In a small direct-drive motor that steadies a camera, this piece carries the magnets round a fixed stator and turns the camera's link. All heights are from the face where the link lies. The magnet ring, 25.96 mm outside for a glued seat, 22.6 mm inside and 9 mm long, starts at 5.5 mm, and the flux between magnets must close through this piece. Coils reach down to 4.3 mm. A hardened 3 mm shaft is pressed in, with a 4 mm shoulder that stops at 3 mm. The housing round it has a 29 mm bore from 3.5 to 17.5 mm. The link has a 5.2 mm centre hole and two 2.9 mm screw holes at 7 mm radius. Peak torque is 0.07 N m; 40 are needed a year.

The flux needs iron, so aluminium is out. Free-cutting steel serves as back iron, turns cleanly and takes small threads. Shaft bore and magnet seat are cut in one chucking, which keeps the magnets concentric with the shaft.

The cup is 28 mm across and clears the housing by 0.5 mm all round. Its 26 mm bore leaves a 1 mm wall behind the magnets. Below them the bore narrows to 25 mm, and this ledge stops the ring at the right height.

The floor is 3 mm thick, which leaves 1.3 mm to the coils and gives the shaft's shoulder its seat. A 5 mm boss, 2 mm high, stands on the outside. It centres the link and lengthens the press fit to 5 mm. The shaft bore is reamed to 2.995 mm, for about 0.005 mm of interference. A bore of 2.97 mm, with 0.03 mm of interference, would be too tight: it would put about 1400 MPa of hoop stress in the boss, where this steel yields near 400 MPa, so the boss would stretch for good and the shaft could seize short of its shoulder. With 0.005 mm the stress is about 240 MPa, and friction still holds about 0.7 N m, ten times the peak torque. The tolerances of bore and shaft can use up so small an interference, so the shaft is also pressed in with retaining compound: at only 10 MPa of shear over some 40 mm² it holds 400 N, or 0.6 N m, by itself.

Two M2.5 threads take the link's screws. At 7 mm radius the peak torque loads each with only 5 N.

The model, in build123d:

```python
"""Rotor cup, open toward +z. The face where the link lies is at z = -3.5, so a height from that face is z + 3.5."""

from functools import cache
from build123d import *

M25 = 2.5
EDGE = 0.3
CUP_D, CUP_BORE, CUP_FACE, CUP_FLOOR, CUP_RIM, CUP_SCREW_R = 28, 26, -3.5, -0.5, 12, 7
CUP_LEDGE_D, CUP_LEDGE_W, CUP_BOSS_D = 25, 2, 5  # the magnets stop on the ledge, and the boss centres the link
PIVOT_D = 3
PIVOT_FROM = -5.5
PIVOT_PRESS = 0.005  # the bore is reamed, and the shaft pressed in with retaining compound
CUP_HOLES = [(CUP_SCREW_R, 0), (-CUP_SCREW_R, 0)]


def half_section(*points):
    """Half the section of a round piece, as (radius, z)."""
    with BuildSketch(Plane.XZ) as section:
        with BuildLine():
            Polyline(*points, close=True)
        make_face()
    return section.sketch


def lead_ins(d, *places):
    """Chamfers on the mouths of a bore in the open part, in the faces at these places."""
    with Locations(*places):
        Cone(d / 2, d / 2 + EDGE, EDGE, align=(Align.CENTER, Align.CENTER, Align.MAX), mode=Mode.SUBTRACT)


@cache
def make_rotor_cup():
    r, bore, boss = CUP_D / 2, (PIVOT_D - PIVOT_PRESS) / 2, CUP_BOSS_D / 2
    with BuildPart() as cup:
        revolve(half_section((bore, PIVOT_FROM), (boss - EDGE, PIVOT_FROM), (boss, PIVOT_FROM + EDGE), (boss, CUP_FACE), (r - EDGE, CUP_FACE),
                             (r, CUP_FACE + EDGE), (r, CUP_RIM), (CUP_BORE / 2 + EDGE, CUP_RIM), (CUP_BORE / 2, CUP_RIM - EDGE), (CUP_BORE / 2, CUP_LEDGE_W),
                             (CUP_LEDGE_D / 2, CUP_LEDGE_W), (CUP_LEDGE_D / 2, CUP_FLOOR), (bore, CUP_FLOOR)), Axis.Z)
        lead_ins(2 * bore, Pos(0, 0, CUP_FLOOR))
        with Locations(*CUP_HOLES):
            Hole(M25 / 2)
    return cup.part


result = make_rotor_cup()
```
